Two satellite antennas stand on thin masts above a farm drone, and this part joins each mast to its foot. The foot is a flat plate, 3 mm thick. Take its upper face and the mast's axis as datum. A countersunk M3 × 10 screw comes up through the foot on the axis. A dowel, 2.5 mm in diameter, stands 5.2 mm off the axis and rises 3.5 mm above the face; it must keep the mast from turning. The mast is a 6 mm rod, bonded in upright. The antenna's middle is 225 mm up; allow 5 N sideways there. Screw heads on the foot begin 16 mm from the axis, and a cable runs close to the mast from 45 mm up. The part lives outdoors in spray mist. 600 a year.

Five newtons at 225 mm make 1.1 N m at the foot. A base 15 mm across gives the central screw a 7.5 mm lever, so it sees about 150 N, well within what an M3 clamps with.

From the top, a 6.1 mm bore runs 18 mm deep, three times the rod's diameter, with 0.05 mm all round for the adhesive. Its floor is 17 mm up. The M3 thread enters from below, and solid metal remains between the two holes. The dowel's hole is 2.6 mm wide and leaves 1 mm to the outside.

Above 22 mm the outside tapers to 9.6 mm at the top, 35 mm up. It ends below the cable, and the taper lets the stiffness fade toward the thin rod. All of this is round except the dowel's hole, so I turn it from 6061-T6 bar, drill that hole in a jig and anodise.

CAD program (build123d, mm):

```python
"""Mast collar."""

from collections import namedtuple
from build123d import *

Bore = namedtuple("Bore", "at way d depth kind", defaults=["drill"])
UP = (0, 0, 1)
RIGHT = (1, 0, 0)
FORE = (0, -1, 0)
PITCH = {2: 0.4, 2.5: 0.45, 3: 0.5, 4: 0.7, 5: 0.8, 6: 1}  # ISO 261, coarse
SINK_D = 6.8  # countersink for ISO 10642 M3
DRILL_POINT = 0.3  # height of a 118 degree point, in diameters
LEAD_IN = 0.4  # chamfer on reamed bores
MAST_DOWEL, MAST_DOWEL_X = (2.5, 6), 5.2  # keeps the mast from turning; mast and antenna are bonded in a jig, the antenna's cable toward the drone's nose
MAST_COLLAR = [(0, 0), (7.5, 0), (7.5, 22), (4.8, 35), (3.5, 35), (3.05, 34.5), (3.05, 17), (0, 17)]
MAST_COLLAR_HOLES = [Bore((0, 0, 0), UP, 3, 8, "tap"), Bore((MAST_DOWEL_X, 0, 0), UP, MAST_DOWEL[0] + 0.1, 3.5, "blind")]


def spun(profile):
    """A solid of revolution about z, from (r, z) corners."""
    return Solid.revolve(Face(Wire.make_polygon([(r, 0, z) for r, z in profile])), 360, Axis.Z)


def turn(profile, at=(0, 0), mode=Mode.ADD):
    """Revolves a profile into the part that is being built."""
    with BuildSketch(Plane((*at, 0), RIGHT, FORE)) as section:
        with BuildLine():
            Polyline(*profile, close=True)
        make_face()
    revolve(section.sketch, Axis((*at, 0), UP), mode=mode)


def tap_drill_depth(hole):
    return hole.depth + 3 * PITCH[hole.d]


def drill(holes):
    """Cuts a table of holes into the part that is being built."""
    cuts = []
    for hole in holes:
        r = hole.d / 2
        profile = [(0, 0), (r, 0), (r, hole.depth), (0, hole.depth)]
        if hole.kind == "tap":
            core, deep = r - PITCH[hole.d] / 2, tap_drill_depth(hole)
            profile[3:] = [(core, hole.depth), (core, deep), (0, deep + 2 * DRILL_POINT * core)]
        if hole.kind == "blind":
            profile[3] = (0, hole.depth + DRILL_POINT * hole.d)
        if hole.kind == "sink":
            profile[1:2] = [(SINK_D / 2, 0), (r, SINK_D / 2 - r)]
        if hole.kind == "ream":
            profile[1:2] = [(r + LEAD_IN, 0), (r, LEAD_IN)]
        cuts.append(Plane(hole.at, z_dir=hole.way) * spun(profile))
    if cuts:
        add(cuts, mode=Mode.SUBTRACT)


profile = MAST_COLLAR
holes = MAST_COLLAR_HOLES
grooves = ()

with BuildPart() as part:
    turn(profile)
    for face, floor, z, width in grooves:
        turn([(face / 2, z), (floor / 2, z), (floor / 2, z + width), (face / 2, z + width)], mode=Mode.SUBTRACT)
    drill(holes)

result = part.part
```
